The top deck of a floor-standing tissue processor spans side walls 514 mm apart and carries a retort, about 20 kg filled (estimated), where solvent may drip; 400 a year. From the floor under the middle of the front (x right, y back), its top is at z 1,030: the retort's 244 × 359 mm flange rests round (-140, 340), its lagged body of 201 × 174 mm and latch parts of 87 × 62 mm at (-127, 199) hang through, floating 2 mm, and a cover stands on the right half from y 154. A splash wall meets the underside at x 26, a hood the top from y 528, a fan and filter box hang at (116, 561), a cable rises at (182, 595), cheeks bolt on at x ±289, y 169, z 953, and a connector panel (z 1,016) and cord holders (z 1,018) at y 640.

A heavy vessel has to hang through a deck that also keeps drips out of the machine. The deck is 1.9 mm DC01 steel, laser-cut, bent and welded to the walls.

The retort and its latch get separate openings, 208 × 182 mm and 92 × 68 mm. They leave at least 2 mm all round for the float. The 15 mm strip between them supports the flange.

The left half of the front edge turns up and stands 12 mm above the deck, so that drips do not run off the front. The right half stays flat because the cover stands there. With that lip alone, drips would still get in over the left half's side, through the fan's hole behind it, which has no rim, and through the 3 mm between the lip and the cover. So a 3 mm square rod is seam-welded on top, from the lip back along x -270 and across at y 524.5 to 1 mm short of the cover. At the rear the floating flange can come within 1 mm of the rod, so the weld runs along the rod's outer side and is made before the hood goes on. Once the cover is on, solvent-proof sealant fills the 3 mm gap, runs along the foot of the cover's left wall and closes the 1 mm at the rod's end, since drips would creep under the bare foot to the flat half of the front edge. Whoever takes the cover off has to renew the sealant. The sides turn down 92 mm, since the cheeks' bolts lie 77 mm below the top face. The rear turns down 26 mm to take the connector panel and the cord holders.

Pressed-in nuts hold the retort's four screws, so nobody has to reach under the flange. Through a 56 mm hole the fan draws vapour down into the filter box.

The part in build123d (millimetres):

```python
"""Top deck."""

from build123d import *

PANEL_T = 1.21
FRAME_T = 1.9
PLATE_T = 9.53
CLINCH4 = 5.4
CLINCH5 = 6.4
STUD_HOLE = 4
SKIN = 290
COVER = 280
INNER = 257
LINING = SKIN - PANEL_T
REAR = 643
BACK = REAR - PANEL_T  # outer face of the connector panel
RIM_Z = 1040
RUBBER_GAP = 0.8
DECK_Z = RIM_Z - PLATE_T - RUBBER_GAP
DECK_UNDER = DECK_Z - FRAME_T
DECK_Y = 156
ROD_X, ROD_Y, ROD_T = (-271.5, -268.5), (523, 526), 3  # square rod round the left half, clear of the floating flange
CHEEK_SCREWS = [(62, 96), (169, 953)]
RETORT = (-140, 340, RIM_Z)
DECK_OPENING = (208, 182, 3)
FLANGE_SCREWS = [(x, y) for x in (-105, 105) for y in (-140, 150)]
LATCH_Y = -140
TOP_SCREWS = [(x, y) for x in (40, 235) for y in (260, 490)]
FILTER_X = 116
FILTER_FAN = (116, 561)
CABLE_WAY = (182, 595)
FILTER_SCREWS = [(FILTER_X + s * 65, FILTER_FAN[1] - s * 17) for s in (-1, 1)]
PLATE_SCREWS = [(-240, 770), (-10, 770), (-60, 1016), (60, 1016)]
HOLDERS, HOLDER_PITCH = [(-200, 1018), (200, 1018)], 30
HOLDER_SCREWS = [(x + s * HOLDER_PITCH, z) for x, z in HOLDERS for s in (-1, 1)]
FAN_FEET = [(-25, -25), (25, 25)]
X, Y, Z = Vector(1, 0, 0), Vector(0, 1, 0), Vector(0, 0, 1)
CUT, SIDES = Mode.SUBTRACT, (-1, 1)


def on_x(x, points):
    return [(x, y, z) for y, z in points]


def on_y(y, points):
    return [(x, y, z) for x, z in points]


def on_z(z, points):
    return [(x, y, z) for x, y in points]


def about(centre, points):
    return [(centre[0] + u, centre[1] + v) for u, v in points]


def block(xs, ys, zs, mode=Mode.ADD):
    with Locations((sum(xs) / 2, sum(ys) / 2, sum(zs) / 2)):
        Box(*(abs(b - a) for a, b in (xs, ys, zs)), mode=mode)


def pegs(points, way, d, length, mode=Mode.ADD):
    with Locations(*[Plane(p, z_dir=way).location for p in points]):
        Cylinder(d / 2, length, align=(Align.CENTER, Align.CENTER, Align.MIN), mode=mode)


def holes(points, way, d, depth):
    pegs(points, way, d, depth, CUT)


def pad(plane, centres, w, h, radius, depth, mode=Mode.ADD):
    with BuildSketch(plane) as section:
        with Locations(*centres):
            RectangleRounded(w, h, radius)
    extrude(section.sketch, depth, mode=mode)


def flange(start, end, inward, up, height, t):
    """A square bend of inside radius t on the outer corner line start-end, and its leg. The sheet ends 2 t inward of that line."""
    plane = Plane(start, x_dir=inward, z_dir=inward.cross(up))
    with BuildSketch(plane) as section:
        with Locations((2 * t, 2 * t)):
            Circle(2 * t)
            Circle(t, mode=CUT)
        Rectangle(2 * t, 2 * t, align=Align.MIN, mode=Mode.INTERSECT)
        if height > 2 * t:
            with Locations((0, 2 * t)):
                Rectangle(t, height - 2 * t, align=Align.MIN)
    run = Vector(end) - Vector(start)
    extrude(section.sketch, run.length, dir=run.normalized())


def pan(xs, ys, z, up, t, sides=0, front=0, back=0):
    """A level sheet with its outer face at z, and flanges of the given heights toward up. Corners are closed, with a relief at the root."""
    x0, x1 = xs[0] + 2 * t * bool(sides), xs[1] - 2 * t * bool(sides)
    y0, y1 = ys[0] + 2 * t * bool(front), ys[1] - 2 * t * bool(back)
    relief, leg = max(t / 2, 0.6) * bool(sides), z + up.Z * 2.5 * t
    block((x0, x1), (y0, y1), (z, z + up.Z * t))
    for x, inward in zip(xs, (X, -X) if sides else ()):
        flange((x, y0 + relief * bool(front), z), (x, y1 - relief * bool(back), z), inward, up, sides, t)
        if front or back:
            block((x, x + inward.X * t), (ys[0] + (t + 0.5) * bool(front), ys[1] - (t + 0.5) * bool(back)), (leg, z + up.Z * sides))
    for y, inward, height in zip(ys, (Y, -Y), (front, back)):
        if height:
            flange((x0 + relief, y, z), (x1 - relief, y, z), inward, up, height, t)
        if height and sides:
            block(xs, (y, y + inward.Y * t), (leg, z + up.Z * height))


def level(z):
    return Plane.XY.offset(z)


rear = BACK - FRAME_T
with BuildPart() as deck:
    pan((-LINING, LINING), (DECK_Y + 2 * FRAME_T, 520), DECK_Z, -Z, FRAME_T, sides=92)
    block((1, COVER), (DECK_Y, DECK_Y + 2 * FRAME_T), (DECK_UNDER, DECK_Z))
    flange((-COVER, DECK_Y, DECK_UNDER), (-1, DECK_Y, DECK_UNDER), Y, Z, 14, FRAME_T)  # keeps drips on the deck
    block((-COVER, COVER), (520, 633), (DECK_UNDER, DECK_Z))
    rod = DECK_Z - 0.5, DECK_Z + ROD_T  # overlaps the sheet, to which it is seam-welded
    block(ROD_X, (DECK_Y + 1.5, ROD_Y[1]), rod)  # from the lip to the rear
    block((ROD_X[1], 1), ROD_Y, rod)  # sealant closes the last 1 to the cover
    pan((2 - INNER, INNER - 2), (633, rear), DECK_Z, -Z, FRAME_T, back=26)
    pad(level(DECK_Z), about(RETORT, [(2, 0)]), *DECK_OPENING, -FRAME_T, CUT)
    pad(level(DECK_Z), about(RETORT, [(13, LATCH_Y)]), 92, 68, 3, -FRAME_T, CUT)
    holes(on_z(DECK_Z, about(RETORT, FLANGE_SCREWS) + FILTER_SCREWS), -Z, CLINCH4, FRAME_T)
    holes(on_z(DECK_Z, about(FILTER_FAN, FAN_FEET)), -Z, STUD_HOLE, FRAME_T)
    holes(on_z(DECK_Z, TOP_SCREWS), -Z, 4.5, FRAME_T)
    holes(on_z(DECK_Z, [FILTER_FAN]), -Z, 56, FRAME_T)
    holes(on_z(DECK_Z, [CABLE_WAY]), -Z, 20, FRAME_T)
    holes(on_y(rear, PLATE_SCREWS[2:] + HOLDER_SCREWS), -Y, CLINCH4, FRAME_T)
    for s in SIDES:
        holes(on_x(s * LINING, CHEEK_SCREWS[1:]), -s * X, CLINCH5, FRAME_T)

result = deck.part
```
